Low at each end of a driverless carrier, a rigid bumper has to slide back 13 mm when it touches a wall and still stand ahead of a scanner whose front is 660 mm from the vehicle's middle. It is carried by two sliding blocks, with front faces at x = 618 mm and M6 threads 135 mm to each side, 57 mm above the floor, and it ends its travel against a 6 mm base plate, 25 mm above the floor, whose straight nose is at x = 656.8. Behind and above it lies a curved band of 846 mm radius about x = -222, under whose arched edge, 70 mm high in the middle and 81 at 220 mm out, it must pass; fixed corner covers start 231 mm out at x = 639, run back and inward to 202 mm at x = 598, and are hollowed below so that it can slide in under them. It meets walls at 0.04 m/s with up to 720 kg behind it, and 400 are needed a year.

The bumper has to be stiff, hollow and shaped on three sides, which a sand casting in A356 gives at 400 a year. The wall is 5 mm, the skirt has 2° of draft, and the shell is open below and behind.

The front stands at x = 675. After 13 mm of travel it is at 662, still 2 mm ahead of the scanner, and its inner wall meets the base plate's nose. The top slopes up at 21° from a front 24 mm high and passes below the band's arch. Two corner facets lead back to the covers.

Two bosses, 20 mm wide at the foot, reach back to the sliding blocks. Only these are faced and drilled. They hang as much as 19 mm below the top, and upright sides would tear the sand, so their sides and back faces have 2° of draft and widen upward by up to 0.7 mm a face. The curve that clears the band trims the shell alone: carried on through the bosses, it would leave 0.4 mm of stock at the lower inner edge of their back faces, too little for a sand-cast face to clean up. They keep at least 2 mm all over. Above each boss the top therefore reaches back up to 1.7 mm past the curve, and still passes 1.5 mm below the band's arch. The screws go in level from the front, through 11 mm counterbores that break out of the slope, so the bumper comes off without reaching behind it. Under each head 14 mm of metal remains.

The part in FreeCAD (millimetres):

```python
"""Shelf. Two level screws hold it on its carriers; their counterbores break out through the slope."""

import math
import FreeCAD as App
import Part
from FreeCAD import Vector


def tan(angle):
    return math.tan(math.radians(angle))


def polar(radius, angle):
    return radius * math.cos(math.radians(angle)), radius * math.sin(math.radians(angle))


def mirrored(half):
    """A closed outline from its half at +Y, which runs from the middle outward and back."""
    return [*half, *((x, -y) for x, y in reversed(half) if y)]


HALF_LENGTH = 675
GROUND_CLEARANCE = 25
GAP = 1.5  # between covers
DRAFT = 1.5
CLEAR = {3: 3.4, 4: 4.5, 5: 5.5, 6: 6.6, 8: 9, 10: 11, 12: 13.5}
BASE_T = 6
BASE_TOP = GROUND_CLEARANCE + BASE_T
NOSE_X, NOSE_R, NOSE_WALL = 628, 850, 4
NOSE_AXIS = NOSE_X - NOSE_R
BAND_R = NOSE_R - NOSE_WALL
SHELF_X, SHELF_FRONT_Z, SHELF_SLOPE, SHELF_WALL, SHELF_DRAFT = HALF_LENGTH, 49, 21, 5, 2
SHELF_CORNER_Y, SHELF_TIP, SHELF_HEEL = 143, (639, 231), (598, 202)
SHELF_SCREW_Y, SHELF_SCREW_Z, SHELF_SEAT_X, SHELF_COUNTERBORE = 135, 57, 632, 11
SHELF_RELIEF_X, SHELF_RELIEF_W = 637, 8  # the feather edge over each counterbore is cut back
SHELF_BOSS_X, SHELF_BOSS_W, SHELF_BOSS_Z = (618, 662), 20, 47
CARRIAGE_Z = (3, 13)
CARRIER = 30
CARRIER_H = 20


def holes(spots, d, bottom_x):
    """Level holes from the front of the shelf back to bottom_x."""
    return [Part.makeCylinder(d / 2, SHELF_X - bottom_x, Vector(bottom_x, y, z), Vector(1, 0, 0)) for y, z in spots]


def shelf_z(x):
    return SHELF_FRONT_Z + (SHELF_X - x) * tan(SHELF_SLOPE)


def trimmed(shape, point, way):
    """The shape without what lies before the plane through the point that looks that way."""
    return shape.cut(Part.makeCylinder(1000, 500, point, way))


def drafted(point, way, lean=DRAFT):
    """An upright cut that looks that way, and leans back from its foot."""
    return Vector(point[0], point[1], GROUND_CLEARANCE), Vector(way).normalize() + Vector(0, 0, tan(lean))


def shelf_body(inset):
    """Three facets on a drafted skirt."""
    corner = Vector(SHELF_X, SHELF_CORNER_Y, SHELF_FRONT_Z)
    heel = Vector(*SHELF_HEEL, shelf_z(SHELF_HEEL[0]))
    tip = Vector(*SHELF_TIP, SHELF_FRONT_Z)
    normal = (tip - corner).cross(heel - corner).normalize()
    beyond = tip + (tip - corner) * 0.3
    outline = mirrored([(SHELF_X, SHELF_CORNER_Y), (beyond.x, beyond.y), (560, beyond.y)])

    body = Part.makeBox(200, 600, 70, Vector(520, -300, GROUND_CLEARANCE))
    for (x1, y1), (x2, y2) in zip(outline, outline[1:] + outline[:1]):
        outward = Vector(y2 - y1, x1 - x2, 0).normalize()
        body = trimmed(body, *drafted(Vector(x1, y1, 0) - outward * inset, outward, SHELF_DRAFT))

    slope_x, slope_z = polar(1, 90 - SHELF_SLOPE)
    for side, way in ((1, Vector(slope_x, 0, slope_z)), (1, normal), (-1, Vector(normal.x, -normal.y, normal.z))):
        body = trimmed(body, Vector(corner.x, side * corner.y, corner.z) - way * inset, way)
    if inset:
        edges = [e for e in body.Edges
                 if e.CenterOfMass.z > GROUND_CLEARANCE + 1 and e.CenterOfMass.x > 600 and abs(e.CenterOfMass.y) < SHELF_TIP[1]]
        body = body.makeFillet(3, edges)
    return body


SHELF_JOINT = Vector(SHELF_HEEL[1] - SHELF_TIP[1], SHELF_TIP[0] - SHELF_HEEL[0], 0).normalize()  # looks from the shelf at the right corner
SHELF_SCREWS = [(side * SHELF_SCREW_Y, SHELF_SCREW_Z) for side in (-1, 1)]  # Y and Z
SHELF_BOSS_STOCK = 2


def rectangle(x1, x2, y1, y2, z):
    return Part.makePolygon([Vector(x1, y1, z), Vector(x2, y1, z), Vector(x2, y2, z), Vector(x1, y2, z), Vector(x1, y1, z)])


def shelf_casting():
    outside, inside, draft = shelf_body(0), shelf_body(SHELF_WALL), tan(SHELF_DRAFT)
    back, front = SHELF_BOSS_X[0] - SHELF_BOSS_STOCK, SHELF_BOSS_X[1]
    bosses = []
    for y, _ in SHELF_SCREWS:
        half, grow = SHELF_BOSS_W / 2, 40 * draft
        foot = rectangle(back, front, y - half, y + half, SHELF_BOSS_Z)
        top = rectangle(back - grow, front + grow, y - half - grow, y + half + grow, SHELF_BOSS_Z + 40)
        boss = Part.makeLoft([foot, top], True, True)  # they widen upward, to leave the sand
        bosses.append(boss.common(outside))

    shelf = outside.cut(inside)
    centre = Vector(NOSE_AXIS, 0, GROUND_CLEARANCE)
    band = Part.makeCone(BAND_R + GAP + 60 * draft, BAND_R + GAP - 10 * draft, 70, centre, Vector(0, 0, 1))
    band.rotate(centre, Vector(0, 0, 1), 180)
    shelf = shelf.cut(band)
    for side in (-1, 1):
        shelf = trimmed(shelf, *drafted((SHELF_TIP[0], side * SHELF_TIP[1]), Vector(SHELF_JOINT.x, side * SHELF_JOINT.y, 0)))
    # after the cut that clears the band, which would take their stock
    return shelf.multiFuse(bosses).removeSplitter()


shelf = shelf_casting()
for y, _ in SHELF_SCREWS:
    shelf = shelf.cut(Part.makeBox(CARRIER, 2 * CARRIER, CARRIER_H,
                                   Vector(SHELF_BOSS_X[0] - CARRIER, y - CARRIER, BASE_TOP + CARRIAGE_Z[1] + 0.5)))
for hole in holes(SHELF_SCREWS, CLEAR[6], SHELF_BOSS_X[0]) + holes(SHELF_SCREWS, SHELF_COUNTERBORE, SHELF_SEAT_X):
    shelf = shelf.cut(hole)
for y, z in SHELF_SCREWS:
    shelf = shelf.cut(Part.makeBox(SHELF_COUNTERBORE, SHELF_RELIEF_W, SHELF_COUNTERBORE,
                                   Vector(SHELF_RELIEF_X, y - SHELF_RELIEF_W / 2, z)))

result = shelf.removeSplitter()
Part.show(result)
```
